- Grip surface on the long segment of a prosthetic thumb, against which larger objects are held.
- Datum: the thumb's base pivot; z to the tip, x across.
- Carrier: two plastic half shells that meet at x 0. Together they are about 20 mm wide, gently domed, and end at z 74.5, where the next segment moves.
- For repair the shells must open without being parted from each other.
- A rubber gaiter covers the root, up to about z 20.
- Load: up to 40 N from a held object.
- Skin oils, washing, -5 to 45 °C. 600 a year.

A held object needs friction and a little give, and the seam between the shells runs right through the gripping face. One strip across the seam answers both: it grips, covers the joint, and serves as a hinge when the screws are out and the shells open like a book.

NBR bends that often without cracking and stands skin oil. The strip is moulded to the shells' domed skin, so it lies down without tension that would lift its edges.

It is 14 mm wide, 7 mm bonded on each half, and runs from z 34 to 74.2, which keeps it clear of the gaiter and 0.3 mm short of the shells' end. It stands 1.5 mm over the skin, with 0.06 mm of that for glue. The corners are rounded, 4 mm at the root end and 2 mm at the tip end, so they do not catch and peel.

The model, in CadQuery:

```python
"""Thumb pad."""

import math
import cadquery as cq

DRAFT, GLUE = 1.5, 0.06
THUMB_JOINT = (-11, 77)
SHELL_END = THUMB_JOINT[1] - 2.5
THUMB_PAD = (14, 34, 1.5)  # width, where it starts, thickness
THUMB_ROWS = [(-11, -23.8, 3, -9.7, 9.7, 2.8), (-5, -25.8, 3, -10.3, 10.3, 3), (1, -26.2, 3, -10.5, 10.5, 3.2), (24, -22.2, 3, -10.7, 10.7, 3.6),
              (48, -20.4, 2.6, -10.5, 10.5, 3.2), (76, -19.2, 1.6, -10.2, 10.2, 3.2)]  # z, y0, y1, x0, x1


def plus(a, b, times=1):
    return tuple(u + times * v for u, v in zip(a, b))


def totals(steps):
    """The running totals of the steps, from 0."""
    run = [0]
    for step in steps:
        run.append(run[-1] + step)
    return run


def span(places, place):
    """The index of the last of the rising places that is not beyond a place."""
    return sum(p <= place for p in places) - 1


def between(rows, places, place):
    """The row at a place, on curves that pass through the given rows and never overshoot them."""
    rates = [[(v - u) / (q - p) for u, v in zip(a, b)] for a, b, p, q in zip(rows, rows[1:], places, places[1:])]
    slopes = [rates[0], *([2 * p * q / (p + q) if p * q > 0 else 0 for p, q in zip(a, b)] for a, b in zip(rates, rates[1:])), rates[-1]]
    k = min(max(span(places, place), 0), len(rows) - 2)
    h = places[k + 1] - places[k]
    t = (place - places[k]) / h
    return [(1 + 2 * t) * (1 - t) ** 2 * a + t * (1 - t) ** 2 * h * p + t * t * (3 - 2 * t) * b + t * t * (t - 1) * h * q for a, b, p, q in zip(rows[k], rows[k + 1], slopes[k], slopes[k + 1])]


def arch(x0, x1, height, full, count):
    """Points (x, height) at even steps along a full arch, whose sides lean in by the draft."""
    rise = [(t, abs(math.sin(t)) ** (2 / full)) for t in (k * math.pi / 600 for k in range(601))]
    fine = [((x0 + x1) / 2 + ((x1 - x0) / 2 - abs(height) * r * math.tan(math.radians(DRAFT))) * math.copysign(abs(math.cos(t)) ** (2 / full), math.cos(t)), height * r) for t, r in rise]
    run = totals(map(math.dist, fine, fine[1:]))
    spots = [(span(run, s), s) for s in (run[-1] * k / count for k in range(1, count))]
    return [(x1, 0), *(plus(fine[i], plus(fine[i + 1], fine[i], -1), (s - run[i]) / (run[i + 1] - run[i])) for i, s in spots), (x0, 0)]


def curve(points, z, y=0):
    """A smooth edge through an arch's points, standing on y."""
    step, lean = math.dist(points[0], points[1]), math.tan(math.radians(DRAFT))
    ways = [cq.Vector(-lean, way * math.copysign(1, points[1][1]), 0) * step for way in (1, -1)]
    return cq.Edge.makeSpline([cq.Vector(x, y + h, z) for x, h in points], tangents=ways, parameters=list(range(len(points))), scale=False)


def section(row):
    z, x0, x1, y0, y1, n = row
    y = (y0 + y1) / 2
    return cq.Wire.assembleEdges([curve(arch(x0, x1, edge - y, n, 12), z, y) for edge in (y0, y1)])


def limb(rows, wall=0, steps=14):
    """A smooth solid along z through rows, less a wall all round."""
    rows = [(z, x0 + wall, x1 - wall, y0 + wall, y1 - wall, n) for z, x0, x1, y0, y1, n in rows]
    if wall:
        (first, *low), (last, *high) = rows[0], rows[-1]
        rows = [(first - 1, *low), *rows[1:-1], (last + 1, *high)]
    run = totals(math.hypot(b[0] - a[0], max(abs(v - u) for u, v in zip(a[1:5], b[1:5]))) for a, b in zip(rows, rows[1:]))
    return cq.Solid.makeLoft([section(between(rows, run, run[-1] * k / steps)) for k in range(steps + 1)])


def thumb_skin(wall=0):
    return cq.Workplane(obj=limb(THUMB_ROWS, wall)).rotate((0, 0, 0), (0, 0, 1), 90)


width, z0, z1 = THUMB_PAD[0], THUMB_PAD[1], SHELL_END - 0.3
plan = (
    cq.Workplane("XZ", origin=(0, 8, 0))
    .center(0, (z0 + z1) / 2)
    .rect(width, z1 - z0)
    .extrude(14)
    .edges("|Y and <Z")
    .fillet(4)
    .edges("|Y and >Z")
    .fillet(2)
)

result = thumb_skin(-THUMB_PAD[2]).intersect(plan).cut(thumb_skin(-GLUE))
```
